Measured inward from the side face of a dividing head's housing, a bore starts with a 22.5 mm counterbore 5 mm deep and goes on as an M20 x 1.5 thread to 16 mm. Inside it a locking plunger moves out until its end is 13.5 mm from that face, pushed back by a spring 11 mm across that must be held central and seated 6 mm from the face, where it presses with 114 to 177 N. We need 1,000 pieces a year to close this bore and back the spring; they must come out with a common workshop tool for service, and nothing may stand proud of the side, which chips and coolant reach.

The spring seat lies further out than the plunger's end may travel, so the cap has to be hollow. An 11.5 mm pocket, 7 mm deep, holds the spring central, and the rim around it reaches 13 mm in, 0.5 mm clear of the plunger.

The head is 22 mm across and 4 mm thick. It seats on the counterbore's floor, which fixes the spring's length, and lies 1 mm below the side face. A slot 2 mm wide and 2 mm deep takes a screwdriver and leaves 3 mm of steel above the pocket. Under the head the thread has a 2.5 mm relief, so the head seats fully.

With 177 N at most, strength is no issue, so I use free-cutting 11SMnPb30, turned in one go from bar, slotted and blackened.

The part in OpenSCAD (millimetres):

```openscad
// Plunger cap.

$fn = 96;

CAP_D = 22;
CAP_M = 20;
CAP_PITCH = 1.5;
CAP_HEAD = 4;
CAP_THREAD = 8;
SPRING_HOLE = 11.5;
CAP_HOLE = 7;
SLOT = [2, 2];  // screwdriver slots: width, depth
eps = 0.01;

// Half section (radius, z) of a turned screw with a thread relief; the head stands on z = 0.
module screw_section(head_d, head, m, pitch, length) {
    root = m / 2 - 0.7 * pitch;
    polygon([
        [0, head], [head_d / 2 - 0.5, head], [head_d / 2, head - 0.5], [head_d / 2, 0],
        [root, 0], [root, -2.5], [m / 2, -2.5],
        [m / 2, 1 - length], [m / 2 - 1, -length], [0, -length]
    ]);
}

module cap() {
    difference() {
        rotate_extrude()
            screw_section(CAP_D, CAP_HEAD, CAP_M, CAP_PITCH, CAP_THREAD);
        translate([-CAP_D / 2 - eps, -SLOT[0] / 2, CAP_HEAD - SLOT[1]])
            cube([CAP_D + 2 * eps, SLOT[0], SLOT[1] + eps]);
        translate([0, 0, -CAP_THREAD - eps])
            cylinder(h = CAP_HOLE + eps, d = SPRING_HOLE);
    }
}

cap();
```
